A robot joint's gear has to pass its torque to the next link through one removable piece. Heights are from the next link's port face, positive toward the gear.

- Gear: output face at 14 mm, outside 108, centring bore 84 and 2 deep, sixteen M5 threads on a 98 circle.
- Port: outside 150, centring bore 119 and 7 deep. Twelve M6 hexagon screws with 11 mm washers stay in it, on a 133 circle.
- A technician must separate the links with an open spanner, from outside. The joint's housing begins at 12.
- A radial M4 screw at −4, midway between two of the port's screws, fixes the angle; its tip reaches 57.5 mm from the axis.
- A sealing ring of 146.8 bore bridges the gap and needs a seat.
- On the axis: a fixed cable tube with a 19 mm seat, and a 28 × 35 × 4 seal round the motor shaft, which ends at 11.7.
- Torque: up to 590 Nm when the brake slips.
- 3,000 a year.

Every interface is round about one axis, so the flange is turned from 6061-T6, then milled and anodised.

The port's screws stay in place, so the 5 mm rim has twelve keyholes. Their 12 mm openings pass the 11 mm washers, and a 9° twist brings 6.6 mm slots under the heads. This leaves a 7 mm gap to the housing for the spanner. The openings end 0.9 mm inside the sealing ledge, which is the tightest place on the part.

A 108 mm neck rises to the gear. Sixteen M5 screws at 8 kN and friction 0.12 grip 16 × 8,000 × 0.12 × 0.049 = 753 Nm, over the 590 needed. Their heads sink into the pilot's face, clear of the port.

The middle is dished 9 mm deep to save weight. An 8.2 mm web remains there to hold the cable tube, with the seal's pocket on its gear side. A notch in the pilot takes the M4 screw's tip.

The part in CadQuery (millimetres):

```python
"""Large output flange."""

from math import cos, radians, sin
import cadquery as cq

CLEARANCE = {5: 5.5, 6: 6.6}
HEAD_SINK = 0.4
LEAD_IN = 0.5
PILOT_PLAY, SEAM_PLAY = 0.025, 0.05  # a side, off the spigot: inside a joint, and between two links

# Between two links: screws stand in a port, a flange's keyholes pass over their heads and twist home,
# and an open spanner tightens them through the gap, which ring and band then cover.
r = 75
circle = 66.5  # radius of the screws
count = 12
screw = 6
pilot = 59.5
rim = 5  # flange thickness under the heads
gap = 7  # room for the spanner
keyhole = 12
twist = 9

PILOT_LENGTH = 6
LEDGE = 1.4
LEDGE_DEPTH = 1.6
NOTCH_AT, NOTCH_WIDTH, NOTCH_DEPTH = 1.8, 4.2, 4.5  # for the radial M4 screw's tip, in the pilot

end_seal = 17.5
tube = 10

gear = 32
spline_r = 54
spline_circle = 49
gear_screw = 5
GEAR_RECESS = 2
SPLINE_SCREWS = 16  # class 12.9; at friction 0.12 they grip 750 N m, more than a slipping brake passes
SEAL_DEPTH = 4.3
SPIGOT_HEIGHT = 1.5
TUBE_STEP = 0.5

ledge = r - LEDGE_DEPTH  # the same on both sides of the gap, and the slide ring's bore
neck = rim + gap + GEAR_RECESS  # height of the output flange
teeth_r = round(gear * 1.27, 1)
spigot = round(teeth_r + 1.5)


def polar(r, angle):
    return (r * cos(radians(angle)), r * sin(radians(angle)))


def around(count):
    return [(k + 0.5) * 360 / count for k in range(count)]


def output_flange_section():
    """Pilot and rim, a neck that reaches into the housing's mouth, and a dished web for the seal and the cable tube."""
    web, dish = neck - rim - PILOT_LENGTH, spline_circle - gear_screw - 2.5
    top, bore = neck + SPIGOT_HEIGHT, tube - TUBE_STEP
    pilot_r, spigot_r = pilot - SEAM_PLAY, spigot - PILOT_PLAY
    return (
        cq.Workplane("XZ")
        # dished web
        .moveTo(bore, web + 0.3)
        .lineTo(bore + 0.3, web)
        .lineTo(dish - 3, web)
        .tangentArcPoint((dish, web - 3), relative=False)
        .lineTo(dish, -PILOT_LENGTH + LEAD_IN)
        .lineTo(dish + LEAD_IN, -PILOT_LENGTH)
        # pilot, face and rim
        .lineTo(pilot_r - LEAD_IN, -PILOT_LENGTH)
        .lineTo(pilot_r, -PILOT_LENGTH + LEAD_IN)
        .lineTo(pilot_r, 0)
        .lineTo(r - 0.3, 0)
        .lineTo(r, 0.3)
        .lineTo(r, rim - LEDGE)
        .lineTo(ledge, rim - LEDGE)
        .lineTo(ledge, rim)
        # neck
        .lineTo(spline_r + 1, rim)
        .tangentArcPoint((spline_r, rim + 1), relative=False)
        .lineTo(spline_r, neck - 0.3)
        .lineTo(spline_r - 0.3, neck)
        # spigot
        .lineTo(spigot_r, neck)
        .lineTo(spigot_r, top - 0.4)
        .lineTo(spigot_r - 0.4, top)
        # seal's seat and bore
        .lineTo(end_seal + LEAD_IN, top)
        .lineTo(end_seal, top - LEAD_IN)
        .lineTo(end_seal, top - SEAL_DEPTH)
        .lineTo(bore + 0.3, top - SEAL_DEPTH)
        .lineTo(bore, top - SEAL_DEPTH - 0.3)
        .close()
    )


def keyhole_cutter():
    """An arc slot for the screw's shank, with a round hole for its head at the far end."""
    half = CLEARANCE[screw] / 2
    inner, outer = circle - half, circle + half
    return (
        cq.Workplane("XY")
        .moveTo(inner, 0)
        .threePointArc((circle, -half), (outer, 0))
        .threePointArc(polar(outer, twist / 2), polar(outer, twist))
        .lineTo(*polar(inner, twist))
        .threePointArc(polar(inner, twist / 2), (inner, 0))
        .close()
        .extrude(rim)
        .moveTo(*polar(circle, twist))
        .circle(keyhole / 2)
        .extrude(rim)
    )


flange = output_flange_section().revolve(360, (0, 0, 0), (0, 1, 0))

# keyholes, and the alignment screw's notch in the pilot
cutter = keyhole_cutter()
for angle in around(count):
    flange = flange.cut(cutter.rotate((0, 0, 0), (0, 0, 1), angle))
notch = (
    cq.Workplane("XY", origin=(pilot, 0, -PILOT_LENGTH))
    .slot2D(2 * NOTCH_AT + NOTCH_WIDTH, NOTCH_WIDTH)
    .extrude(NOTCH_DEPTH)
)
flange = flange.cut(notch)

# spline screws, their heads sunk in the pilot's end
flange = (
    flange.copyWorkplane(cq.Workplane("YX", origin=(0, 0, -PILOT_LENGTH)))
    .polarArray(spline_circle, 180 / SPLINE_SCREWS, 360, SPLINE_SCREWS)
    .cboreHole(CLEARANCE[gear_screw], 2 * gear_screw, gear_screw + HEAD_SINK)
)

result = flange
```
